At the bottom of the fork in a robot's forearm there is a round hole, through which the screws behind it are tightened at assembly. It needs a closure that a fitter can put in and take out without tools.

Measured along the hole from its outer end: a recess 55 mm across ends at a flat step, and from that step a cast hole 48 mm across runs 7 mm inward. The recess is 3 mm deep at the middle. The wrist swings past 16 mm in front of the step. Behind the hole are loose cables, which must not meet a sharp edge.

Dust and coolant mist must stay out. The forearm turns over and stops hard, so the closure mustn't shake loose. One per arm, 300 arms a year.

Fitting without tools into an as-cast hole points to a soft plug, so it is moulded in NBR rubber, which stands coolant and oil. It is round throughout, which keeps the mould simple.

A rim 53 mm across and 2.5 mm thick lies on the step and stops the plug from going through. It stays within the 3 mm recess. Behind it a hollow skirt, 46 mm across and 3 mm thick, reaches 6 mm into the hole. Being hollow, the skirt gives way as it is pressed in.

The grip comes from a lip at the skirt's end, 50.4 mm across in the 48 mm hole. It folds back on the way in and resists being pulled out. A pip 6 mm across stands 3.5 mm proud of the rim to pull by. Its end is 6 mm in front of the step, 10 mm short of the wrist.

CAD program (CadQuery, mm):

```python
"""Forearm plug."""

import cadquery as cq

FORE_HOLE = 48
FORE_STEP = 55


def broken(profile):
    """A turned profile of (r, z) or (r, z, chamfer), with its chamfers drawn."""
    points = []
    for a, p, b in zip(profile[-1:] + profile[:-1], profile, profile[1:] + profile[:1]):
        here = cq.Vector(*p[:2])
        cut = [here + (cq.Vector(*n[:2]) - here).normalized() * p[2] for n in (a, b)] if len(p) > 2 and p[2] else [here]
        points += [(v.x, v.y) for v in cut]
    return points


BARB, BARB_T, PLUG_PLAY = 1.2, 1.2, 1  # a rubber plug's lip folds back in its cored hole
FORE_PLUG_R, FORE_PLUG_L, FORE_PLUG_RIM = FORE_HOLE / 2 - PLUG_PLAY, 6, 2.5
FORE_PLUG = [(0, -6), (2.8, -6, 0.8), (3, -FORE_PLUG_RIM), (FORE_STEP / 2 - PLUG_PLAY - 0.1, -FORE_PLUG_RIM, 0.8), (FORE_STEP / 2 - PLUG_PLAY, 0), (FORE_PLUG_R, 0), (FORE_PLUG_R, FORE_PLUG_L - BARB_T),
             (FORE_HOLE / 2 + BARB - 0.2, FORE_PLUG_L - BARB_T), (FORE_HOLE / 2 + BARB, FORE_PLUG_L), (FORE_PLUG_R - 3, FORE_PLUG_L), (FORE_PLUG_R - 3.5, 0), (0, 0)]  # its rim lies on a step; it has a pip to pull it by

result = cq.Workplane("XZ").polyline(broken(FORE_PLUG)).close().revolve(360, (0, 0, 0), (0, 1, 0))
```
